This rib gives a wooden animal its round belly on one side and carries the lower half of a flank shield. It stands crosswise; x is measured outward from the animal's middle and heights from the ground.

- Side wall: x = 17.5 to 20.5, lower edge at about 39. It has an upright slot 9.9 × 2.9 mm, centred at 66.
- Flank shield: x = 32 to 35, put on from outside after the rib. Its upright slot runs from 49.9 to 77.1 and is 2.9 mm wide.
- A back rib comes down last, in the same plane. It ends in a finger from x = 35.6 to 40.2, with its tip at 73.7. The rest of it stays above 79 outside the shield.

Children grip the toy here, with a few newtons. No glue may be used, and the finished belly must not let the rib or shield pull off sideways. Two per toy, 40,000 a year.

The back rib's finger is the one thing that arrives last, so I use it as the lock. The rib has a notch from x = 35.3 to 40.5, down to 73.3, that takes the finger. After 0.3 mm of outward travel the notch's side meets it, and the shield is trapped inside the finger as well.

The material is 3 mm plywood, routed, for a tight fit in the 2.9 mm slots. A 10 mm tab enters the side wall. Where the rib passes through the shield it is 27 mm high, from 50 to 77, and everything outside stays within those heights, so the shield slides over it. Inside, the rib is taller, up to 79.5, and these shoulders stop the shield at x = 32.

The outside swells to about x = 47 for the belly's curve. The lower end tucks under the side wall and hides its edge. Square inside corners are relieved for the cutter.

The model, in build123d:

```python
"""Belly rib, drawn lying flat: x runs outward from the animal's middle, y is the height from the ground, and z = 0 is the middle of the plywood."""

from build123d import *

PLY = 3
RELIEF_R = 0.8  # a 1.5 cutter clears each square inside corner
FORWARD = 180
WALL_X = 19
FLANK_X = 33.5
WALL_IN, WALL_OUT = WALL_X - PLY / 2, WALL_X + PLY / 2
FLANK_IN, FLANK_OUT = FLANK_X - PLY / 2, FLANK_X + PLY / 2
BELLY_TAB_Z, BELLY_TAB = 66, 10
BELLY_LOW, BELLY_HIGH, BELLY_STEP_X, BELLY_STEP_Z = 50, 77, 40.5, 73.3


def outline(*runs):
    """A face through points: a list of points is a smooth curve, and all else is joined by straight lines."""
    runs = [run if isinstance(run, list) else [run] for run in runs]
    edges = []
    for run, following in zip(runs, runs[1:] + runs[:1]):
        if len(run) > 2:
            edges.append(Edge.make_spline([Vector(p) for p in run]))
        elif len(run) == 2:
            edges.append(Edge.make_line(*run))
        if run[-1] != following[0]:
            edges.append(Edge.make_line(run[-1], following[0]))
    face = Face(Wire(edges))
    return face if face.normal_at().Z > 0 else -face


def add_tabs(roots, width, way, length=PLY):
    """Tabs that stand out from an edge, with their tips rounded as a lead-in."""
    with Locations(*[Location(root, way) for root in roots]):
        RectangleRounded(2 * length, width, 0.6)


def relieve_corners(sketch):
    """Clears out each square inside corner, so that the piece that meets it can seat."""
    face, centres = sketch.faces()[0], []
    lines = face.edges().filter_by(GeomType.LINE)
    for corner in map(Vector, face.vertices()):
        ways = [(line @ 0.5 - corner).normalized() for line in lines if min((line @ end - corner).length for end in (0, 1)) < 1e-5]
        if len(ways) == 2 and abs(ways[0].dot(ways[1])) < 0.3 and not face.is_inside(corner + (ways[0] + ways[1]) * 0.1):
            centres.append(corner + (ways[0] + ways[1]).normalized() * (RELIEF_R - 0.03))
    if centres:
        with Locations(*centres):
            Circle(RELIEF_R, mode=Mode.SUBTRACT)


with BuildPart() as rib:
    with BuildSketch() as plate:
        add(outline((WALL_OUT, 79.5), (FLANK_IN, 79.5), (FLANK_IN, BELLY_HIGH), (FLANK_OUT + 0.3, BELLY_HIGH), (FLANK_OUT + 0.3, BELLY_STEP_Z), (BELLY_STEP_X, BELLY_STEP_Z), (BELLY_STEP_X, BELLY_HIGH),
                    [(46, BELLY_HIGH), (47.5, 74), (46, 66), (42.5, 58), (39, 52.5), (FLANK_OUT, BELLY_LOW)], (FLANK_IN, BELLY_LOW),
                    [(FLANK_IN, 47.5), (28, 41.3), (22.5, 37), (18.5, 35.3), (WALL_IN, 36.5)], (WALL_IN, 38.7), (WALL_OUT, 38.7)))
        add_tabs([(WALL_OUT, BELLY_TAB_Z)], BELLY_TAB, FORWARD)
        relieve_corners(plate)
    extrude(amount=PLY / 2, both=True)

result = rib.part
```
